A servo motor is bolted to its machine by this part, which also carries the front bearing and the shaft seal. All positions are from the mounting face, rearward positive. The machine needs a 60 j6 spigot 2.5 high and four 5.8 mm holes on a 75 circle at 45°; the bearing is 32 across and lies from 4.5 to 14.5, the seal is 24 across and 4.5 long, and a circlip 18 across must reach the 12 mm shaft from the front. The motor housing begins at 9 with a 63 mm bore 4.5 deep and M4 threads on a 70 circle at 30° and every 90° on; a 3 mm dowel at 240° on the same circle stands 4 out of its face. End turns and their sleeve fill the ring between 39 and 58.7 mm diameter from 9.5 on, and the rotor starts at 19. The bearing brings 128 N across and up to 100 N forward, the motor 5 N m; the joint must resist hose water up to about 100 °C. The yearly need is 2,000.

Spigot, bearing seat and housing pilot must share one axis, so the flange is turned on both sides from 70 mm square 6061-T6 bar, then drilled and milled.

The bearing sits in a hub 36.5 mm across that reaches to 17.5. It stays inside the end turns and 1.5 short of the rotor. The bore is 0.02 tight, with a shoulder in front and a circlip groove behind. Warm aluminium loosens, so an O-ring groove stops the outer ring creeping. It lies at 6 to 8, inside the solid plate, because the hub's wall is only 2.3 mm.

A 22 mm hole between seal and bearing lets the shaft's circlip in from the front. The M4 heads sink 4.5 mm into the mounting face and stay 0.5 below it, clear of the machine. The pilot has a groove 60.6 across, which squeezes a 1.5 mm O-ring by 20%. Only 0.8 mm of wall is left under it.

CAD program (build123d, mm):

```python
"""Front flange. Mounting plate and front end shield. Origin: the middle of the mounting face."""

from math import cos, radians, sin, tan
from build123d import *

SIDE = 70
FLANGE_T = 9
LEAD_IN = 0.5
EDGE_BREAK = 0.3
SPIGOT_D, SPIGOT_H = 60, 2.5
MOUNT_PCD, MOUNT_HOLE_D = 75, 5.8
FLANGE_CORNER_D = 94
SCREW_PCD = 70
FLANGE_SCREW_ANGLE = 30
M4_CLEAR, M4_SINK_D, M4_SINK = 4.5, 7.5, 4.5
DRILL_POINT = 118
DOWEL_ANGLES = (240, 300)
DOWEL_DEPTH = 5
DOWEL_SLIP_D = 3.1
PILOT_BORE = 63
PILOT_PLAY = 0.05
PILOT_L = 4
PILOT_D = PILOT_BORE - PILOT_PLAY
PILOT_ID = 59
ORING_GROOVE_D, ORING_GROOVE_W = 60.6, 2
FRONT_BEARING = (12, 18.4, 32, 10)  # bore, inner ring, outside, width
FRONT_BEARING_Z = 4.5
FRONT_BORE_PRESS = 0.02
CREEP_GROOVE_DEPTH, FRONT_CREEP_Z = 1.3, 7  # an O-ring in the seat stops the outer ring creeping once the aluminium is warm
FRONT_BEARING_END = FRONT_BEARING_Z + FRONT_BEARING[3]
HUB_D, HUB_END = 36.5, 17.5
WELL_Z = 9  # floor of the room for the front end turns
BORE_GROOVE_D = 33.7
BORE_GROOVE_W = 1.3
SEAL_D, SEAL_Z = 24, -2
SEAL_W = 4.5
WEB_BORE, SHOULDER_D = 22, 27.5  # between seal and bearing


def polar(r, angle):
    return r * cos(radians(angle)), r * sin(radians(angle))


MOUNT_HOLES = [polar(MOUNT_PCD / 2, 45 + 90 * k) for k in range(4)]
FLANGE_SCREWS = [polar(SCREW_PCD / 2, FLANGE_SCREW_ANGLE + 90 * k) for k in range(4)]
FRONT_DOWEL, REAR_DOWEL = (polar(SCREW_PCD / 2, a) for a in DOWEL_ANGLES)


def half_section(steps):
    """The sketch of a turned piece, from its (diameter, z) corners."""
    with BuildSketch(Plane.XZ) as section:
        Polygon(*[(d / 2, z) for d, z in steps], align=None)
    return section.sketch


def blind_hole(d, depth, core=None, core_depth=None):
    """A hole down from z = 0: d to depth, then its drilled core and the drill's point."""
    core, core_depth = core or d, core_depth or depth
    steps = [(0, 0), (d, 0), (d, -depth)] + [(core, -depth), (core, -core_depth)] * (core != d)
    with BuildPart() as hole:
        revolve(half_section(steps + [(0, -core_depth - core / 2 / tan(radians(DRILL_POINT / 2)))]), Axis.Z)
    return hole.part


def facing_front(points, z):
    """Places on a face that looks toward the shaft end."""
    return [Pos(x, y, z) * Rot(180, 0, 0) for x, y in points]


def pilot(z, way):
    """The corners of a pilot that stands on the face at z, from its root to its tip, with the O-ring's groove."""
    land = (PILOT_L - ORING_GROOVE_W) / 2
    return [(d, z + way * h) for d, h in (
        (PILOT_D, 0), (PILOT_D, land), (ORING_GROOVE_D, land), (ORING_GROOVE_D, PILOT_L - land), (PILOT_D, PILOT_L - land),
        (PILOT_D, PILOT_L - EDGE_BREAK), (PILOT_D - 2 * EDGE_BREAK, PILOT_L))]


def creep_groove(bore, z):
    """The corners of the O-ring's groove about z in a bearing seat, from front to rear."""
    floor, front, rear = bore + 2 * CREEP_GROOVE_DEPTH, z - ORING_GROOVE_W / 2, z + ORING_GROOVE_W / 2
    return [(bore, front), (floor, front), (floor, rear), (bore, rear)]


bearing_d = FRONT_BEARING[2] - FRONT_BORE_PRESS
with BuildPart() as flange:
    revolve(half_section([
        (SEAL_D + 2 * EDGE_BREAK, -SPIGOT_H), (SPIGOT_D - 2 * EDGE_BREAK, -SPIGOT_H), (SPIGOT_D, EDGE_BREAK - SPIGOT_H), (SPIGOT_D, 0),
        (FLANGE_CORNER_D, 0), (FLANGE_CORNER_D, FLANGE_T), *pilot(FLANGE_T, 1),
        (PILOT_ID + 2 * LEAD_IN, FLANGE_T + PILOT_L), (PILOT_ID, FLANGE_T + PILOT_L - LEAD_IN), (PILOT_ID, WELL_Z),
        (HUB_D, WELL_Z), (HUB_D, HUB_END - LEAD_IN), (HUB_D - 2 * LEAD_IN, HUB_END),
        (bearing_d + 2 * LEAD_IN, HUB_END), (bearing_d, HUB_END - LEAD_IN),
        (bearing_d, FRONT_BEARING_END + BORE_GROOVE_W), (BORE_GROOVE_D, FRONT_BEARING_END + BORE_GROOVE_W),
        (BORE_GROOVE_D, FRONT_BEARING_END), (bearing_d, FRONT_BEARING_END), *creep_groove(bearing_d, FRONT_CREEP_Z)[::-1], (bearing_d, FRONT_BEARING_Z),
        (SHOULDER_D, FRONT_BEARING_Z), (SHOULDER_D, FRONT_BEARING_Z - LEAD_IN), (WEB_BORE, FRONT_BEARING_Z - LEAD_IN),
        (WEB_BORE, SEAL_Z + SEAL_W), (SEAL_D, SEAL_Z + SEAL_W), (SEAL_D, SEAL_Z)]), Axis.Z)
    Box(SIDE, SIDE, 4 * HUB_END, mode=Mode.INTERSECT)
    chamfer([edge for z in (0, FLANGE_T) for edge in flange.faces().filter_by_position(Axis.Z, z, z).sort_by(SortBy.AREA)[-1].outer_wire().edges()], EDGE_BREAK)
    with Locations(*MOUNT_HOLES):
        Hole(MOUNT_HOLE_D / 2)
    with Locations(*facing_front(FLANGE_SCREWS, 0)):
        CounterBoreHole(M4_CLEAR / 2, M4_SINK_D / 2, M4_SINK, FLANGE_T)
    with Locations((*FRONT_DOWEL, FLANGE_T)):
        add(blind_hole(DOWEL_SLIP_D, DOWEL_DEPTH), mode=Mode.SUBTRACT)

result = flange.part
```
